Each end of a toy's AA cell needs a contact, and one shape should serve both; that makes 400,000 a year. The plate is pushed into a slot in a plastic case, 10.15 mm wide, 0.4 mm thick and 7 mm deep, and must stay there without glue. That width and thickness are at the slot's floor; 0.6 degrees of draft on each face open it to 10.3 by 0.55 mm at the mouth. From the slot's floor the cell's axis is 7.4 mm up. At one end the plate meets the cell's 5 mm nub through a 7.2 mm gap between the slot's lips; at the other it carries a coil spring of 4.6 mm inner diameter, soldered on, that presses with about 7 N. A thin lead or a fuse's leg is soldered to the plate above the slot. The steady current is at most 1.8 A.

With a flat slot and 400,000 pieces, a stamping from 0.4 mm DC01 strip is the natural choice. Nickel plating keeps the contact clean and takes solder.

The plate is 10 mm wide and 10.2 mm high, so it stands 3.2 mm out of the slot. That free part holds a 1.5 mm solder hole in one corner, 8.8 mm up, clear of both the slot and the cell's nub.

A barb on each side brings the width to 10.5 mm at 3.2 mm height. Barbs bite into the plastic, and their sloped lower edges let the plate slide in.

An embossed pip, 0.4 mm high and 2.4 mm across its top, lies on the cell's axis. At the plus end it is the point of contact; at the other it centres the spring to within 0.7 mm. That is what lets one plate do both jobs.

CAD program (build123d, mm):

```python
"""Contact plate."""

from functools import cache
from build123d import *

ON_BASE = (Align.CENTER, Align.CENTER, Align.MIN)
HOLDER_T = 17
HOLDER_WALL = 1.1
PLATE_W = 10
PLATE_H = 10.2
PLATE_T = 0.4
SOLDER_HOLE = 1.5
SOLDER_IN = 1.4
PIP_D, PIP_H, PLATE_BARB, PLATE_BARB_AT = 2.4, 0.4, 0.25, 3.2
FLOOR_Z = HOLDER_T - HOLDER_WALL


def plate_outline():
    """(x, y, corner radius) round a contact plate and its two barbs; y = 0 stands on the case's floor."""
    half = PLATE_W / 2
    edge = [(half, 0, 0.8), (half, PLATE_BARB_AT - 1.6, 1), (half + PLATE_BARB, PLATE_BARB_AT - 0.4, 0.5), (half + PLATE_BARB, PLATE_BARB_AT, 0.1),
            (half, PLATE_BARB_AT + 0.05, 0.1), (half, PLATE_H, 0.8)]
    return [*edge, *[(-x, y, r) for x, y, r in edge[::-1]]]


SOLDER_AT = (PLATE_W / 2 - SOLDER_IN, PLATE_H - SOLDER_IN)
PIP_AT = (0, FLOOR_Z - HOLDER_T / 2)


@cache
def make_plate():
    """Its pip meets the cell's nub, or centres the spring."""
    with BuildPart() as plate:
        with BuildSketch():
            with BuildLine():
                FilletPolyline(*[p[:2] for p in plate_outline()], radius=[p[2] for p in plate_outline()], close=True)
            make_face()
            with Locations(SOLDER_AT):
                Circle(SOLDER_HOLE / 2, mode=Mode.SUBTRACT)
        extrude(amount=PLATE_T)
        for z, mode in ((-PIP_H, Mode.ADD), (PLATE_T - PIP_H, Mode.SUBTRACT)):
            with Locations((*PIP_AT, z)):
                Cone(PIP_D / 2, PIP_D / 2 + PIP_H, PIP_H, align=ON_BASE, mode=mode)
    return plate.part


result = make_plate()
```
